The battery of a robotic mower goes in through the floor of its plastic tub. This part closes that bay and carries the battery. Sizes in mm from the battery's centre in plan; z is 0 at the tub's underside.

- Battery: 108 × 46, corner radius 6, 0.9 kg. It must stand at z +6.
- A ring seal of 2.5 cord lies between z 0 and +3.6 against the bay's wall, which is 112.6 × 50.6 at z 0 and leans in by 0.6°. This part must leave it a gap of 2.0 all round.
- Above the seal the bay is 109.2 × 47.2.
- Four M4 threads at x ±63.5, y ±18.
- Load: 177 N from the battery at 20 g, and about 80 N from a foam pad over it.
- Room: y to +33; nothing below z −13.
- Wet grass, stones, hose jets. It is removed at each battery change.

Stones and wet grass suit a glass-filled polypropylene, which also keeps its shape under steady load from the foam.

The part is a 3 mm flange, 142 × 59 mm, with a raised block that enters the bay. At the flange the block measures 108.6 × 46.6 mm, and it leans in by the same 0.6° as the bay's wall, so the seal's gap stays at 2.0 mm. Its top stands at 6 mm and has a bevelled edge to find the opening.

A solid block would sink and warp in the mould. It is therefore hollow from below, with walls of about 3 mm and a grid of 2 mm ribs: three across and one along.

The flange between block and screws is the weak place. Half of 257 N at 9.2 mm from the screws gives 1.2 N·m, on a section of 59 × 3 mm: 13 MPa, which the material bears easily. Four 4.5 mm holes take the screws.

The model, in CadQuery:

```python
"""Battery cover. The battery stands on its spigot, which is hollow and ribbed from below.

The brief's origin lies at x 0, y 61, z 55 here; +x is the mower's left, and +y points to its tail.
"""

from math import radians, tan
import cadquery as cq

SIDES = (1, -1)
M4_HOLE = 4.5
TAB = 3
KEEL_Z = 55
BATTERY = (108, 46, 72)
BATTERY_Y = 61
BATTERY_Z = KEEL_Z + 6
BAY_PLAY = 0.3
BAY_SCREWS = [(63.5, 43), (63.5, 79)]
BAY_COVER = [(71, 32), (71, 83), (63, 91)]


def both(half):
    """The corners of a left half, from the nose to the tail, and their mirror images."""
    return [*half, *((-x, y) for x, y in reversed(half))]


def mirrored(points):
    return [(s * x, y) for x, y in points for s in SIDES]


def bay_plan(grow):
    """The battery's outline, grown outward."""
    return (
        cq.Sketch()
        .rect(BATTERY[0] + 2 * grow, BATTERY[1] + 2 * grow)
        .vertices()
        .fillet(6 + grow)
        .reset()
    )


def downward(y, z):
    """A workplane that faces down, with its y axis still towards the tail."""
    return cq.Workplane(cq.Plane(origin=(0, y, z), xDir=(-1, 0, 0), normal=(0, 0, -1)))


foot = KEEL_Z - TAB

# The plate, with its corners rounded
corners = both(BAY_COVER)
plate_plan = (
    cq.Sketch()
    .polygon([*corners, corners[0]])
    .vertices(">>Y[1]").fillet(5).reset()
    .vertices(">Y").fillet(4).reset()
    .vertices("<Y").fillet(6).reset()
)
plate = downward(0, KEEL_Z).placeSketch(plate_plan).extrude(TAB, taper=1.5)

# The spigot and its lead-in
spigot = (
    cq.Workplane("XY", origin=(0, BATTERY_Y, KEEL_Z))
    .placeSketch(bay_plan(BAY_PLAY))
    .extrude(5, taper=0.6)
)
lead_in = (
    cq.Workplane("XY", origin=(0, BATTERY_Y, BATTERY_Z - 1))
    .placeSketch(bay_plan(BAY_PLAY - 5 * tan(radians(0.6))))
    .extrude(1, taper=30)
)

# The hollow, less its ribs
rib_height = BATTERY_Z - foot - 1
ribs = (
    downward(BATTERY_Y, BATTERY_Z)
    .pushPoints([(x, 0) for x in (-27, 0, 27)])
    .rect(2, 100)
    .extrude(rib_height, taper=0.6)
)
cross_rib = downward(BATTERY_Y, BATTERY_Z).rect(120, 2).extrude(rib_height, taper=0.6)
hollow = (
    cq.Workplane("XY", origin=(0, BATTERY_Y, foot))
    .placeSketch(bay_plan(-2.6))
    .extrude(BATTERY_Z - TAB - foot, taper=1)
    .cut(ribs)
    .cut(cross_rib)
)

screw_holes = (
    cq.Workplane("XY", origin=(0, 0, foot))
    .pushPoints(mirrored(BAY_SCREWS))
    .circle(M4_HOLE / 2)
    .extrude(TAB)
)

result = plate.union(spigot).union(lead_in).cut(hollow).cut(screw_holes)
```
